- A dividing wall inside a soldered radio shield. It keeps a transmitter's signal out of the receiver beside it, up to 1218 MHz.
- Datum: middle of the wall's foot, on the board; x along the wall, z up (mm).
- Shield: end walls 61.2 apart inside; roof underside z=17.6, with inside bends of 0.4 and slots 3.1 x 0.5 at x=±15.5.
- Board: 1.6 thick, plated holes of 1.5 at x=±7 and ±22. One track crosses below the wall at x=−14 and needs an opening 2 wide and 1 high.
- A second wall, 0.4 thick, crosses at x=0. It is whole up to z=8.75 and slotted above, and goes in afterwards from below.
- No load but handling and soldering. One per unit, 50,000 a year.

A flat blank is enough, since the shield and the board hold it on every side. I use DC01 steel, 0.4 mm, blanked and tin plated so that it solders to both.

It is 61.1 long, 0.05 short at each end, and 17.6 high to meet the roof. Its upper corners are rounded by 0.4 to clear the shield's bends. Two tabs, 3 wide and 0.4 high, locate it in the roof's slots. Four legs, 1.2 x 2.6, go through the board and leave 1 mm below for solder.

The crossing wall comes from below, so my slot opens at the foot: 0.5 wide and 8.85 high. Above it the wall runs through unbroken.

For the track I cut only the 2 x 1 gate. At 1218 MHz a wave is 246 mm long, so such a hole passes very little.

The part in CadQuery (millimetres):

```python
"""Long fence, drawn lying flat: x along the wall, its foot on y = 0, its height along y and its thickness from z = 0 to 0.4."""

import cadquery as cq

CAN = (62, 44)
CAN_H = 18
CAN_T = 0.4
LEG_W = 1.2
LEG_L = 2.6
LONG_LEGS, LONG_GATES = (-22, -7, 7, 22), (-14,)  # the long fence parts receiver from transmitter; a track passes each gate
GATE, FENCE_TAB, FENCE_PLAY = (2, 1), 3, 0.1
span = CAN[0]
legs = LONG_LEGS
gates = LONG_GATES
slot_y = 0

height = CAN_H - CAN_T
wall = (
    cq.Workplane("XY")
    .box(span - 2 * CAN_T - FENCE_PLAY, height, CAN_T, centered=(True, False, False))
    .edges("|Z and >Y")
    .fillet(CAN_T)
)
tabs = (
    cq.Workplane("XY")
    .pushPoints([(-span / 4, height + CAN_T / 2), (span / 4, height + CAN_T / 2)])
    .rect(FENCE_TAB, CAN_T)
    .extrude(CAN_T)
)
feet = (
    cq.Workplane("XY")
    .pushPoints([(x, -LEG_L / 2) for x in legs])
    .rect(LEG_W, LEG_L)
    .extrude(CAN_T)
)
openings = (
    cq.Workplane("XY")
    .pushPoints([(x, GATE[1] / 2) for x in gates])
    .rect(*GATE)
    .extrude(CAN_T)
)
slot = (
    cq.Workplane("XY")
    .center(0, slot_y)
    .rect(CAN_T + FENCE_PLAY, height + FENCE_PLAY)
    .extrude(CAN_T)
)

result = wall.union(tabs).union(feet).cut(openings).cut(slot)
```
